In this body a loose wedge rocks and sends a pool cleaner's water up one of two tubes in turn.

The datum is the middle of its lower rim: z up the tubes, y from lower tube to upper. The tubes are 38 mm outside, 35 mm inside, end at z = 102 and stand at y = ±27.5. The ASA foot below has an inlet from y = −29 to 32 and a rebate 69.4 by 88.8 mm, 2.3 mm deep. Its level wings, 6 mm below the datum, run on over the joint.

The PP wedge has a 5 mm nose and reaches 83 mm from the nose's centre. Its faces pass 5.3 mm from that centre, 15° to each side. It is 62.3 mm wide at the nose, 65.2 mm at its end. Two rails in the foot, 66 mm across, follow its swing 1.4 mm below its end and keep it from dropping out through the inlet. They rise up to 4.6 mm into the body.

The tubes lean 45° forward, toward −y. A strap, 30 by 4 mm, loops through the front. Suction is 0.3 bar, lifting pull 60 N, dirt 10 by 20 mm. 30,000 a year.

The body is one ASA moulding, cemented to foot and tubes. The halves part across the middle. One core forms chamber and strap slot from below, another the ducts from above.

The nose sits in a 5.3 mm recess at z = 84, so the wedge's end runs 1 mm inside the rim while the water holds it up. PP is lighter than water, so the wedge stays up when the flow stops. Out of the water it drops about 1.4 mm onto the rails, just past the rim. Seats at 26° let it swing 11° each way, and its free edge then stands 83 × sin 22° = 31 mm off the open seat. The chamber leaves 0.7 mm at each side for sand.

From a port 30 mm wide in each seat, a duct widens to the tube's bore. Tube sockets are 20 mm deep.

Walls are about 3 mm, and 2.7 mm at the rim's sides. Taken as a clamped strip 86 mm long, a side sees 0.5 × 0.03 × (86/2.7)² = 15 MPa, which ASA stands.

A lip along front and sides enters the foot's rebate. Three front tabs carry the strap's slot, parallel to the tubes so that the core can draw it.

The model, in FreeCAD:

```python
"""Valve body."""

import math
import FreeCAD as App
import Part
from FreeCAD import Vector

LEAN = 45
RIM_AT = (0, -16, 57)  # middle of the valve body's rim
TUBE_Y = 27.5  # each tube from the middle line
DRAFT = 0.6
CEMENT = 0.1  # bond line
LEAD = 0.6  # lead-in chamfers
WING_Z, WING_T = 51, 3
WING_TIP, WING_CORNER, WING_R = (35.5, -48), (54, 22), 3
BODY_HALF, BODY_DEPTH, BODY_EDGE = 36, 46, 1.5
PIVOT_Z, SEAT_ANGLE = 84, 26
SOCKET_R, SOCKET_FOOT, SOCKET_TOP = 22.5, 97, 122
BODY_FINS, BODY_FIN_R, FIN_T = (114, 106, 98), 25.5, 2.8
TABS = ((59, 107), (52.5, 97), (46, 85))  # height of the top face, reach in front of the foot's axis
TAB_HALF, TAB_R, TAB_ROOT_Y = 26, 15, -45
STRAP_SLOT, STRAP_SLOT_Y = (31, 7.5), -90.5
BODY_WALL, SOCKET_DEPTH = 3, 20
RECESS_R, CHAMBER_HALF, CHAMBER_DRAFT = 5.3, 33.3, 1
CHAMBER_DEPTH = BODY_DEPTH - BODY_WALL
PILOT_W, PILOT_H = 1.3, 2.2
DUCT_END_Y, DUCT_END_R, DUCT_END_Z = 24.5, 14, 14  # bore where a duct meets its seat
TUBE_D = 38
TUBE_WALL = 1.5
TUBE_Z = SOCKET_TOP - SOCKET_DEPTH
TUBE_SEAT_R, TUBE_BORE_R = TUBE_D / 2 + CEMENT, TUBE_D / 2 - TUBE_WALL


def tan(degrees):
    return math.tan(math.radians(degrees))


def sin(degrees):
    return math.sin(math.radians(degrees))


def cos(degrees):
    return math.cos(math.radians(degrees))


LEANING = App.Placement(Vector(*RIM_AT), App.Rotation(Vector(1, 0, 0), 90 - LEAN))
FLOOR = LEANING.inverse()  # the floor's plane, for leaning pieces
TUBES = [(0, TUBE_Y), (0, -TUBE_Y)]


def polygon(points):
    """A flat face from its corners."""
    return Part.Face(Part.makePolygon(points + [points[0]]))


def rounded(points, corners, radius):
    """A face in XY from its (x, y) corners; the corners with these indices are rounded."""
    points = [Vector(x, y, 0) for x, y in points]
    edges = []
    last = points[0]  # the first corner stays sharp
    for i in range(1, len(points)):
        point = points[i]
        if i not in corners:
            edges.append(Part.LineSegment(last, point).toShape())
            last = point
            continue
        back = (points[i - 1] - point).normalize()
        ahead = (points[(i + 1) % len(points)] - point).normalize()
        half = back.getAngle(ahead) / 2
        inward = (back + ahead).normalize()
        start = point + back * (radius / math.tan(half))
        middle = point + inward * (radius / math.sin(half) - radius)
        end = point + ahead * (radius / math.tan(half))
        edges.append(Part.LineSegment(last, start).toShape())
        edges.append(Part.Arc(start, middle, end).toShape())
        last = end
    edges.append(Part.LineSegment(last, points[0]).toShape())
    return Part.Face(Part.Wire(edges))


def fin(outline, top, thick=FIN_T):
    """A plate under the height top, whose faces are drafted to both sides of x = 0."""
    box = outline.BoundBox
    half = box.XMax + 1
    lean = half * tan(DRAFT)
    length = box.DiagonalLength + abs(box.Center.y)
    corners = [(-half, top - lean), (-half, top - thick + lean), (0, top - thick), (half, top - thick + lean), (half, top - lean), (0, top)]
    plate = polygon([Vector(x, -length, z) for x, z in corners]).extrude(Vector(0, 2 * length, 0))
    return plate.common(outline.translated(Vector(0, 0, top - thick - 1)).extrude(Vector(0, 0, thick + 2)))


def tapered_block(half_x, half_y, low, high, angle_x, angle_y):
    """A block on the Z axis with these half sizes at z = 0, whose sides lean in as z rises."""
    sections = []
    for z in (low, high):
        x, y = half_x - z * tan(angle_x), half_y - z * tan(angle_y)
        sections.append(Part.makePolygon([Vector(-x, -y, z), Vector(x, -y, z), Vector(x, y, z), Vector(-x, y, z), Vector(-x, -y, z)]))
    return Part.makeLoft(sections, True, True)


def wings():
    """The foot's two level wings; they run out on the valve body."""
    (x0, y0), (x1, y1) = WING_TIP, WING_CORNER
    plan = rounded([(x0, y0), (x1, y1), (0, y1 + 1), (-x1, y1), (-x0, y0)], (1, 3), WING_R)
    return fin(plan, WING_Z, WING_T)


def pilot():
    """The outside of the valve body's pilot lip; the rear edge is bevelled to stand upright."""
    half, depth, low = CHAMBER_HALF + PILOT_W, CHAMBER_DEPTH + PILOT_W, -PILOT_H
    corners = [(-depth, 0), (0.1 - depth, low), (depth + low * tan(LEAN + 2), low), (depth, 0)]
    lip = polygon([Vector(-half - 1, y, z) for y, z in corners]).extrude(Vector(2 * half + 2, 0, 0))
    return lip.common(tapered_block(half, 2 * depth, low - 1, 1, -3, 0))


def vee(nose, depth, low=0):
    """The wedge chamber from the side: two seats that meet in a round nose, then parallel walls down to the rim."""
    touch = (nose * cos(SEAT_ANGLE), PIVOT_Z + nose * sin(SEAT_ANGLE))
    knee = touch[1] - (depth - touch[0]) / tan(SEAT_ANGLE)
    mouth = depth + (knee - low) * tan(DRAFT)
    corners = [(-touch[0], touch[1]), (-depth, knee), (-mouth, low), (mouth, low), (depth, knee), touch]
    points = [Vector(0, y, z) for y, z in corners]
    edges = [Part.LineSegment(a, b).toShape() for a, b in zip(points, points[1:])]
    edges.append(Part.Arc(points[-1], Vector(0, 0, PIVOT_Z + nose), points[0]).toShape())
    return Part.Wire(edges)


def chamber():
    side = Part.Face(vee(RECESS_R, CHAMBER_DEPTH))
    room = side.translated(Vector(-BODY_HALF, 0, 0)).extrude(Vector(2 * BODY_HALF, 0, 0))
    return room.common(tapered_block(CHAMBER_HALF, 2 * BODY_DEPTH, -1, SOCKET_TOP, CHAMBER_DRAFT, 0))


def duct(side, wall=0):
    """The cone from one seat up to its tube socket."""
    sections = []
    for y, r, z in ((DUCT_END_Y, DUCT_END_R + wall, DUCT_END_Z - wall), (TUBE_Y, TUBE_BORE_R + 1.5 * wall, TUBE_Z)):
        sections.append(Part.Wire(Part.Circle(Vector(0, side * y, z), Vector(0, 0, 1), r).toShape()))
    return Part.makeLoft(sections, True, True)


def tube_socket(depth):
    """A cemented socket for a drive tube: its stop is at z = 0, its mouth at z = depth."""
    mouth = TUBE_SEAT_R + depth * tan(0.5)
    seat = Part.makeCone(TUBE_SEAT_R, mouth, depth - LEAD)
    return seat.fuse(Part.makeCone(mouth, mouth + LEAD, LEAD, Vector(0, 0, depth - LEAD)))


def strap_slot():
    """The slot for a bumper strap runs through the tabs parallel to the tubes."""
    mouth = FLOOR.multVec(Vector(0, STRAP_SLOT_Y, TABS[0][0] - 0.5))
    slot = tapered_block(STRAP_SLOT[0] / 2, STRAP_SLOT[1] / 2 * sin(LEAN), -mouth.z, 4, DRAFT, DRAFT)
    return slot.translated(Vector(0, mouth.y, mouth.z))


nose, depth, half = RECESS_R + BODY_WALL + 0.4, BODY_DEPTH + 0.4, BODY_HALF + 1
inset = half * tan(DRAFT)
end = vee(nose - inset, depth - inset, -2)
body = Part.makeLoft([end.translated(Vector(-half, 0, 0)), vee(nose, depth, -2), end.translated(Vector(half, 0, 0))], True, True)
body = body.common(tapered_block(BODY_HALF, 2 * BODY_DEPTH, 0, SOCKET_TOP, DRAFT, 0))
body = body.makeFillet(BODY_EDGE, [edge for edge in body.Edges if abs(edge.CenterOfMass.x) > BODY_HALF - 2 and edge.CenterOfMass.z > 1])

for side in (1, -1):
    body = body.fuse(duct(side, BODY_WALL))
for x, y in TUBES:
    body = body.fuse(Part.makeCylinder(SOCKET_R, SOCKET_TOP - SOCKET_FOOT, Vector(x, y, SOCKET_FOOT)))

r = BODY_FIN_R
oval = Part.Face(Part.Wire([
    Part.LineSegment(Vector(r, -TUBE_Y, 0), Vector(r, TUBE_Y, 0)).toShape(),
    Part.Arc(Vector(r, TUBE_Y, 0), Vector(0, TUBE_Y + r, 0), Vector(-r, TUBE_Y, 0)).toShape(),
    Part.LineSegment(Vector(-r, TUBE_Y, 0), Vector(-r, -TUBE_Y, 0)).toShape(),
    Part.Arc(Vector(-r, -TUBE_Y, 0), Vector(0, -TUBE_Y - r, 0), Vector(r, -TUBE_Y, 0)).toShape(),
]))
for top in BODY_FINS:
    body = body.fuse(fin(oval, top))
for top, reach in TABS:
    tab = rounded([(-TAB_HALF, TAB_ROOT_Y), (-TAB_HALF, 0.6 - reach), (0, -reach), (TAB_HALF, 0.6 - reach), (TAB_HALF, TAB_ROOT_Y)], (1, 3), TAB_R)
    body = body.fuse(fin(tab, top).transformed(FLOOR.toMatrix()))
above_rim = Part.makeBox(200, 200, 200, Vector(-100, -100, 0))
body = body.fuse(wings().transformed(FLOOR.toMatrix()).common(above_rim))
body = body.fuse(pilot()).removeSplitter()

# the lip runs along the front and the sides
lip_room = tapered_block(CHAMBER_HALF + 0.1, CHAMBER_DEPTH + BODY_WALL + 0.2, -PILOT_H - 1, 0, CHAMBER_DRAFT, CHAMBER_DRAFT)
body = body.cut(lip_room.translated(Vector(0, BODY_WALL, 0)))
body = body.cut(chamber())
for side in (1, -1):
    body = body.cut(duct(side))
for x, y in TUBES:
    body = body.cut(tube_socket(SOCKET_DEPTH).translated(Vector(x, y, TUBE_Z)))
body = body.cut(strap_slot())

result = body.removeSplitter()
Part.show(result)
```
